A cart drives under a trolley and tows it by a pin. This piece, under the trolley's load, guides the cart in and holds the coupling's parts. x is from the trolley's middle, z from the floor.

- It is welded between two cross tubes: inner faces at x = ±217, z 270 to 300. The load lies on the tubes.
- Two studs of 40, tops at z = 250, slide along inside it and limit slewing. On a crest they drop by 10 and must stay engaged.
- The cart's lid is at z = 220. At a ramp's foot it comes 13.3 nearer.
- The pin, 30 across with its top at z = 281, is held up only by a spring. It pulls at x = 80 on a stop welded inside, with up to 3 kN along x. A thin rod from above must be able to press it down.
- A flap turns on an M6 cross screw at x 193.6, z 276, and rests on two M5 screws at x 113, z 259.2.
- Stop and flap are cut to suit its inside width.
- Indoors, 200 a year.

Guiding two studs and boxing in a pin asks for a channel that is open below. It is folded from 3 mm stainless 304, 434 long to fit between the tubes, and welded there.

The two ramp cases settle its lower edge. It must stay above 220 + 13.3 = 233.3 to clear the lid, and below 240 to hold the studs on a crest. I put it at 236, so the studs stand 14 deep on the level and 4 deep on a crest. The top is at 295, 5 under the load. That leaves 11 between the pin and the web. At the ramp's foot, where up to 13.3 is taken, the pin can touch the web, which then presses it down against its spring by 2.3 at most.

The channel is 60 wide outside and 54 inside, so each stud has 7 of play a side. With legs this deep on so narrow a web, the second bend needs a gooseneck punch.

Its section is about 500 mm², so 3 kN pulls it with 6 MPa. A 10 hole above the pin admits the rod. The cross screw has 6.6 holes, and the rests' M5 threads are tapped in the walls.

The part in CadQuery (millimetres):

```python
"""Catch."""

import math
import cadquery as cq

CLEAR = {3: 3.4, 4: 4.5, 5: 5.5, 6: 6.6, 8: 9, 10: 11}  # clearance holes
EDGE_BREAK = 0.3  # brushed onto the cut edges of large sheet pieces that a hand meets
FRAME_L = 500
BAR = 3
BEAM = 30
BEAM_IN = FRAME_L / 2 - BAR - BEAM
CATCH_W = 60
CATCH_FOOT, CATCH_TOP = 236, 295  # 16 over the lid: at the foot of a 2 degree ramp the loaded catch comes 13.3 nearer
POCKET_X, POCKET_L, PUSH_HOLE = 80, 34, 10  # takes the tow pin; a rod through the hole presses it down by hand
FLAP_L = 97
FLAP_RISE = 10
FLAP_ANGLE = 17
FLAP_REST_IN = 15


def tilted(x, z):
    """A point of the flap, from its pivot, as x and z at the flap's angle."""
    a = math.radians(FLAP_ANGLE)
    return x * math.cos(a) - z * math.sin(a), x * math.sin(a) + z * math.cos(a)


FLAP_TIP = tilted(-FLAP_L, FLAP_RISE + BAR)
FLAP_PIVOT = (POCKET_X + POCKET_L / 2 - FLAP_TIP[0], 276)
FLAP_REST = tuple(p + r for p, r in zip(FLAP_PIVOT, tilted(FLAP_REST_IN - FLAP_L, FLAP_RISE - 2.5)))  # the tips of two M5 screws


def rounded_bar(width, top, radius):
    """A bar between the cross tubes, with its upper long edges rounded."""
    return (
        cq.Workplane("XY", origin=(0, 0, CATCH_FOOT))
        .box(2 * BEAM_IN, width, top - CATCH_FOOT, centered=(True, True, False))
        .edges("|X and >Z")
        .fillet(radius)
    )


def catch_blank():
    """A channel, open below, between the cross tubes."""
    channel = rounded_bar(CATCH_W, CATCH_TOP, 2 * BAR).cut(rounded_bar(CATCH_W - 2 * BAR, CATCH_TOP - BAR, BAR))
    side = cq.Workplane("XZ", origin=(0, -CATCH_W / 2, 0))
    top = cq.Workplane("XY", origin=(0, 0, CATCH_TOP))
    return (
        channel
        .copyWorkplane(side).pushPoints([FLAP_PIVOT]).hole(CLEAR[6], CATCH_W)
        .copyWorkplane(side).pushPoints([FLAP_REST]).hole(5, CATCH_W)
        .copyWorkplane(top).pushPoints([(POCKET_X, 0)]).hole(PUSH_HOLE, BAR)
    )


# the rims of the sheet, without the short edges across its thickness
result = catch_blank().edges("(<X or >X or <Z) exc (|Y and <Z)").chamfer(EDGE_BREAK)
```
